A drone's sprung nose leg slides in a tube that also steers it. Measure up from the tube's lower end. Two bushes, 16 mm outside and 15 mm long, are pressed in and span the first 114 mm. A 4 mm cross pin in the sliding leg travels from 22 to 62 mm and passes the steering torque, 3.2 N m at its peak. A 15 mm spring above bears on a plug whose underside is at 253 mm; a 4 mm pin at 258 mm holds it. The tube turns in 19 mm bores centred at 156.5 and 224.5 mm. A steering arm sits at 189 mm, located by an M4 screw from behind. Full compression brings 355 N upward and 180 N rearward at the axle, then 67 mm below the tube and 39 mm behind it. Outdoors, 20 a year.

The worst bending is at the lower bearing: 180 N × 223 mm plus 355 N × 39 mm gives 54 N m. A tube 18.9 mm outside and 15.85 mm inside has 335 mm³, so the stress is about 161 MPa. That is comfortable for 42CrMo4, and nickel keeps rust off.

It is sawn from 19.05 × 1.6 mm tube to 263 mm. Grinding the outside to 18.9 mm gives it a true running surface. The lower 116 mm are reamed to 16 mm for the bushes, and the spring slides freely in the rest.

Two slots, 4.1 mm wide, guide the leg's pin over 40 mm and lie between the bushes. They face sideways, on the neutral axis for the rearward load. The plug's pin has a 4.1 mm cross hole near the top, and the arm's screw tip drops into a hole in the rear wall, so the arm can't slip round.

The model, in build123d:

```python
"""Steering tube."""

import math
from build123d import *

PLY = 6
PIN_HOLE = {3: 3.1, 4: 4.1}
SLAB = 9.53
FLOOR_Z = 294
ARM_TOP = 17
STRUT_TUBE = (19.05, 1.6)
STRUT_D = 18.9
STRUT_Z0, STRUT_Z1, SLIDER_TOP, SLIDER_PIN_Z, STROKE = 123, 386, 238, 145, 40
BUSH = (14, 16, 15)
BUSH_SPAN = 114
SPRING_FITTED = 138
TILLER_TOP = FLOOR_Z + PLY + ARM_TOP
PX = (1, 0, 0)
NX = (-1, 0, 0)
NY = (0, -1, 0)
PZ = (0, 0, 1)


def at(point, up=PZ, along=None):
    """A place at point with its z axis along up."""
    along = along or (PZ if abs(Vector(up).normalized().X) > 0.9 else PX)
    up, along = Vector(up).normalized(), Vector(along)
    return Location(Plane(Vector(point), x_dir=along - up * along.dot(up), z_dir=up))


def lines(points):
    return [Edge.make_line(a, b) for a, b in zip(points, points[1:])]


def tube(size, start, way, length):
    with BuildPart() as part:
        with BuildSketch(Plane(Vector(start), z_dir=way)):
            Circle(size[0] / 2)
            Circle(size[0] / 2 - size[1], mode=Mode.SUBTRACT)
        extrude(amount=length)
    return part.part


def drilled(point, way, d, depth):
    return {"at": list(point), "along": list(way), "d": d, "depth": depth}


def drill_cuts(holes):
    """What drill, tap and reamer take away; a drill's depth is that of its point."""
    cuts = []
    for hole in holes:
        start, way, r = Vector(hole["at"]), Vector(hole["along"]), hole.get("ream", hole["d"]) / 2
        point = r / math.tan(math.radians(59))
        mouth = [(hole["tap"] / 2, 0), (hole["tap"] / 2, hole["tap_depth"]), (r, hole["tap_depth"])] if "tap" in hole else [(r, 0)]
        outline = [(0, 0), *mouth, (r, hole["depth"] - point), (0, hole["depth"]), (0, 0)]
        cuts.append(at(start, way) * Solid.revolve(Face(Wire(lines([(x, 0, z) for x, z in outline]))), 360, Axis.Z))
    return cuts


TILLER_Z = TILLER_TOP - SLAB / 2
SPRING_TOP = SLIDER_TOP + SPRING_FITTED
PLUG_PIN_Z, STRUT_R, STRUT_INSIDE = (SPRING_TOP + STRUT_Z1) / 2, STRUT_TUBE[0] / 2, STRUT_TUBE[0] / 2 - STRUT_TUBE[1]
STRUT_HOLES = [{**drilled((0, 0, 0), PZ, BUSH[1] - 0.5, BUSH_SPAN + 7), "ream": BUSH[1]}, drilled((STRUT_R, 0, PLUG_PIN_Z - STRUT_Z0), NX, PIN_HOLE[4], 2 * STRUT_R + 3),
               drilled((0, STRUT_R, TILLER_Z - STRUT_Z0), NY, PIN_HOLE[4], 5)]

with BuildPart() as part:
    add(tube((STRUT_D, STRUT_D / 2 - STRUT_INSIDE), (0, 0, 0), PZ, STRUT_Z1 - STRUT_Z0))
    with BuildSketch(Plane.YZ):
        with Locations((0, SLIDER_PIN_Z + STROKE / 2 - STRUT_Z0)):
            SlotCenterToCenter(STROKE, PIN_HOLE[4], rotation=90)
    extrude(amount=STRUT_R, both=True, mode=Mode.SUBTRACT)
    add(drill_cuts(STRUT_HOLES), mode=Mode.SUBTRACT)

result = part.part
```
